Three identical beams carry a test shelf beside a vehicle's track: 1,500 a year. They lie along the track and are fixed to the hall floor with M10 anchors. Heights are from the floor, lengths from the beam's middle.

Two shelf supports cross each beam. Their undersides should lie at 119.5 mm, adjustable by 2 mm up or down with 1 mm shims, 96 mm long along the beam. M4 screws hold them at ±145 mm, with the nuts beneath. Supports and shims cover the beam out to ±232 mm. The most loaded beam takes 470 N, half at each support.

The nearest beam also stands flat against the rail's upright web and is bolted to it with M6 at ±200 mm, 42 mm up. That web has 10 mm index holes at ±50 and ±150 mm, 56 mm up. A light sensor on the vehicle reads them and must not see the beam behind.

The beam needs a flat back for the rail, a top for the supports and a foot for the anchors. That is a C section, open away from the rail, so that anchors and nuts can be reached. It is laser cut from 2 mm galvanised steel and folded twice, 36 mm wide and 480 mm long.

It is 117.5 mm high. Two shims bring the supports to 119.5 mm, and none to four give the 2 mm either way.

Each support puts 235 N on the top, 17 mm from the web's middle. Spread over the shim's 96 mm, that bends the top to 235 × 17 / (96 × 2² / 6) = 62 MPa.

Four windows in the web, 64 x 72 mm with 10 mm corners, lie behind the index holes at 100 mm pitch, so the sensor looks into free space. The web stays whole at ±200 mm for the M6 bolts. All three beams have the windows, so there is one part to stock.

The web takes the same moment down to the foot, past the windows, and is stressed more than the top. If the 58 mm strip at the beam's end took all of it, less the 6.6 mm bolt hole, that would be 235 × 17 / (51.4 × 2² / 6) = 117 MPa. Soft galvanised sheet yields at about 140 MPa or more, so it holds.

The model, in CadQuery:

```python
"""Shelf beam."""

import cadquery as cq

RAIL_TOP = 100  # above the floor
RAIL_SENSOR_Z = -44
INDEX_PITCH = 100
SUPPORT_T = 1.5
GROOVE_Z = 21
SHELF_SHIM, SHELF_SHIMS = (24, 96, 1), 2  # under a depth support on each beam; none to four set its height by 2 either way
BEAM_L = 480
BEAM_W = 36
BEAM_T = 2
BEAM_SCREW_Y = 145
BEAM_BOLT = (200, -58)
BEAM_TOP = GROOVE_Z - SUPPORT_T - SHELF_SHIMS * SHELF_SHIM[2]
BEAM_WINDOW = (64, 72)  # behind the rail's index holes
CLEAR = {2: 2.4, 3: 3.4, 4: 4.5, 5: 5.5, 6: 6.6, 8: 9}
SIDES = (1, -1)


high, half = RAIL_TOP + BEAM_TOP, BEAM_W / 2

# folded channel, open towards +X; the inside radius is the sheet's thickness
inside = (
    cq.Workplane("XY", origin=(BEAM_T - half, 0, BEAM_T))
    .box(BEAM_W - BEAM_T, BEAM_L, high - 2 * BEAM_T, centered=(False, True, False))
    .edges("|Y and <X")
    .fillet(BEAM_T)
)
part = (
    cq.Workplane("XY")
    .box(BEAM_W, BEAM_L, high, centered=(True, True, False))
    .edges("|Y and <X")
    .fillet(2 * BEAM_T)
    .cut(inside)
)

screws = (
    cq.Workplane("XY", origin=(0, 0, high))
    .pushPoints([(0, s * BEAM_SCREW_Y) for s in SIDES])
    .circle(CLEAR[4] / 2)
    .extrude(-BEAM_T)
)
# floor anchors
anchors = (
    cq.Workplane("XY")
    .pushPoints([(3, s * (BEAM_L / 2 - 40)) for s in SIDES])
    .circle(11 / 2)
    .extrude(BEAM_T)
)
# bolts to the rail
bolts = (
    cq.Workplane("YZ", origin=(-half, 0, RAIL_TOP + BEAM_BOLT[1]))
    .pushPoints([(s * BEAM_BOLT[0], 0) for s in SIDES])
    .circle(CLEAR[6] / 2)
    .extrude(BEAM_T)
)
windows = (
    cq.Workplane("YZ", origin=(-half, 0, RAIL_TOP + RAIL_SENSOR_Z))
    .rarray(INDEX_PITCH, 1, 4, 1)
    .rect(*BEAM_WINDOW)
    .extrude(BEAM_T)
    .edges("|X")
    .fillet(10)
)

result = part.cut(screws).cut(anchors).cut(bolts).cut(windows)
```
